80,000 a year, four to a walking toy: the piece that takes torque from the gearmotor's shaft into a crank. Two sit side by side on each shaft end and together fill its last 6 mm.

Measured from the shaft's axis:
- The shaft is 5.4 mm round with two flats 3.7 mm apart, and the flats face the crank pin.
- The pin is a 2.2 mm thread-cutting screw, 5.5 mm from the axis. It enters from outside and must hold in both pieces.
- Opposite the pin, also at 5.5 mm, a wooden key runs through both pieces and on into the next layer. It is 4 mm wide and 3 mm high radially.
- The pair turns inside a 23 mm window in the body's side.

At stall the pair passes 0.039 N m, and the pin carries the robot's 2.1 N.

Half the stall torque, 19.5 N mm, falls to each piece. I make it a disc of 3 mm plywood, laser cut, since two of them fill the 6 mm exactly.

The centre hole copies the shaft, 5.4 mm with flats 3.7 mm apart. Each flat bears on half its length with 7.4 N over 5.9 mm², a mean of 1.3 MPa, which plywood carries easily.

The disc is 18 mm across. That leaves 2.7 mm of wood outside the pin's pilot and 1.7 mm at the key's outer corners, and still 2.5 mm of air to the window all round.

The pin's hole is a drilled 1.6 mm pilot, in which the 2.2 mm screw cuts its own thread. The key's slot is 3.9 x 3 mm. It grips the 4 mm key by its cut edges, so the two discs and the next layer stay in line without glue while the screw goes in.

The part in OpenSCAD (millimetres):

```openscad
// Crank hub.

$fn = 96;

PLY = 3;  // the sheet is bought sanded to 2.9 to 3.0; slots are this wide, and grip a tab by its cut ends only
GRIP = 0.1;  // a tab is this much longer than its slot; the kerf is set on a gauge for each batch
PILOT = 1.6;
HUB_D = 18;
AXLE_D = 5.4;
AXLE_FLATS = 3.7;
THROW = 5.5;
KEY_W = 4;

// The TT gearmotor's shaft: 5.4 round with two flats.
module axle_section() {
    intersection() {
        circle(d = AXLE_D);
        square([AXLE_D, AXLE_FLATS], center = true);
    }
}

// The slot that grips a tab of this width.
module tight_slot(width) {
    square([width - GRIP, PLY], center = true);
}

linear_extrude(PLY)
    difference() {
        circle(d = HUB_D);
        axle_section();
        translate([0, -THROW]) circle(d = PILOT);
        translate([0, THROW]) tight_slot(KEY_W);
    }
```
